The front of a robot's round head is one white face: an upright brow with two eyes, and below it a slope with the touch screen.

Datum: the crease where brow and slope meet, on the outside.
- Slope: falls forward at 28.3 degrees from level and ends 251 mm down.
- Head: a sphere of 225 mm radius, its centre 101 mm below the crease and 32 in front. The face's outline follows it and is bonded to the shell.
- Screen: 246 x 184 mm visible, centred 113 mm down the slope. A foam frame seals its glass from behind.
- Rib: 232 mm long, 10 wide and 12 deep, cemented behind the face below the screen, its middle 235 mm down the slope. It holds the face's lower edge against the foam.
- Eyes: necks of 52 mm diameter, 108 mm to each side and 44 above the crease. Each has three M3 screws on a 60 mm circle, one at the top.
- Pushes on the screen go elsewhere; the face takes a hand's touch.
- No seam across the face.
- 20 a year.

Both surfaces are flat and meet at one crease, so vacuum-forming isn't needed. ABS melts and gives off hydrogen cyanide under a laser, so I rout the whole face from 3 mm sheet, openings included, and bend the brow up hot over a form by 61.7 degrees. That also avoids the seam which two glued plates would show. Afterwards it is painted.

The bend has a radius of 10 mm on the front and takes up 6 mm on each side of the crease. The openings must keep clear of it or they distort. The screen's opening starts 21 mm down, which leaves 15 mm flat, and the eye holes keep nearly 12.

The eye holes are 52.4 mm, 0.2 mm of play all round, with 3.4 mm holes for the screws. The screen opening matches the visible area, so the panel's edge hides the glass's border. Below it a strip of 46 mm remains. Alone it would bow away from the foam, so it needs the rib behind it.

CAD program (FreeCAD, mm):

```python
"""Face panel. The origin lies on the head's upright axis at floor level: the crease is at y = 32, z = 1199. The front is toward -y, z is up."""

import math
import FreeCAD as App
import Part
from FreeCAD import Vector

CLEAR = {3: 3.4, 4: 4.5, 5: 5.5, 6: 6.6, 8: 9}  # clearance holes
WALL = 3
BODY_R = 225
DOME_Z = 1098
FACE_Y, FACE_Z, FACE_TILT, FACE_BEND = 32, 1199, 28.3, 10  # the crease between brow and screen slope
SLOPE = App.Placement(Vector(0, FACE_Y, FACE_Z), App.Rotation(Vector(1, 0, 0), FACE_TILT))
FACE_L, BROW_R = 251, 222  # length of the slope; radius of the brow
SCREEN_W, SCREEN_H, SCREEN_DOWN = 246, 184, 113
EYE_X = 108
EYE_Z = 1243
EYE_NECK = 52
LAMP_PCD = 60


def polar(r, angle):
    """x and z at a radius from an eye's axis, at an angle from straight down toward +x."""
    return r * math.sin(math.radians(angle)), -r * math.cos(math.radians(angle))


def rod(places, d, start, end):
    """Cylinders along y, one at each place, between two distances behind it."""
    return [Part.makeCylinder(d / 2, end - start, p + Vector(0, start, 0), Vector(0, 1, 0)) for p in places]


EYES = [Vector(x, FACE_Y, EYE_Z) for x in (-EYE_X, EYE_X)]
LAMP_HOLES = [polar(LAMP_PCD / 2, a) for a in (60, 180, 300)]

centre = SLOPE.inverse().multVec(Vector(0, 0, DOME_Z))
rim = math.sqrt(BODY_R**2 - centre.z**2)
lead = FACE_BEND * math.tan(math.radians(90 - FACE_TILT) / 2)  # from the crease to where the bend starts
wide = math.sqrt(BROW_R**2 - (FACE_Z + lead - DOME_Z) ** 2)
bend_z = FACE_Z + lead

# Screen slope, drawn flat with its front face at z = 0
disc = Part.makeCylinder(rim, WALL, Vector(0, centre.y, -WALL))
disc.rotate(Vector(0, centre.y, 0), Vector(0, 0, 1), 90)  # seam at the top, outside the panel
points = [(-wide, -lead), (-wide - 30, -lead - 20), (-wide - 30, -FACE_L), (wide + 30, -FACE_L), (wide + 30, -lead - 20), (wide, -lead)]
outline = Part.makePolygon([Vector(x, y, -WALL) for x, y in points + points[:1]])
slope = disc.common(Part.Face(outline).extrude(Vector(0, 0, WALL)))
screen = Part.makeBox(SCREEN_W, SCREEN_H, WALL, Vector(-SCREEN_W / 2, -SCREEN_DOWN - SCREEN_H / 2, -WALL))
screen = screen.makeFillet(1.5, [e for e in screen.Edges if abs(e.Length - WALL) < 1e-6])
slope = slope.cut(screen).transformed(SLOPE.toMatrix())

# Bend
bend = Part.makePlane(2 * wide, WALL, Vector(-wide, FACE_Y, bend_z))
bend = bend.revolve(Vector(0, FACE_Y - FACE_BEND, bend_z), Vector(-1, 0, 0), 90 - FACE_TILT)

# Brow
left, right = Vector(-wide, FACE_Y, bend_z), Vector(wide, FACE_Y, bend_z)
arc = Part.Arc(left, Vector(0, FACE_Y, DOME_Z + BROW_R), right).toShape()
base = Part.LineSegment(right, left).toShape()
brow = Part.Face(Part.Wire([arc, base])).extrude(Vector(0, WALL, 0))
holes = rod(EYES, EYE_NECK + 0.4, 0, WALL)
holes += rod([eye + Vector(x, 0, z) for eye in EYES for x, z in LAMP_HOLES], CLEAR[3], 0, WALL)
brow = brow.cut(holes)

face = slope.multiFuse([bend, brow]).removeSplitter()

result = face
Part.show(result)
```
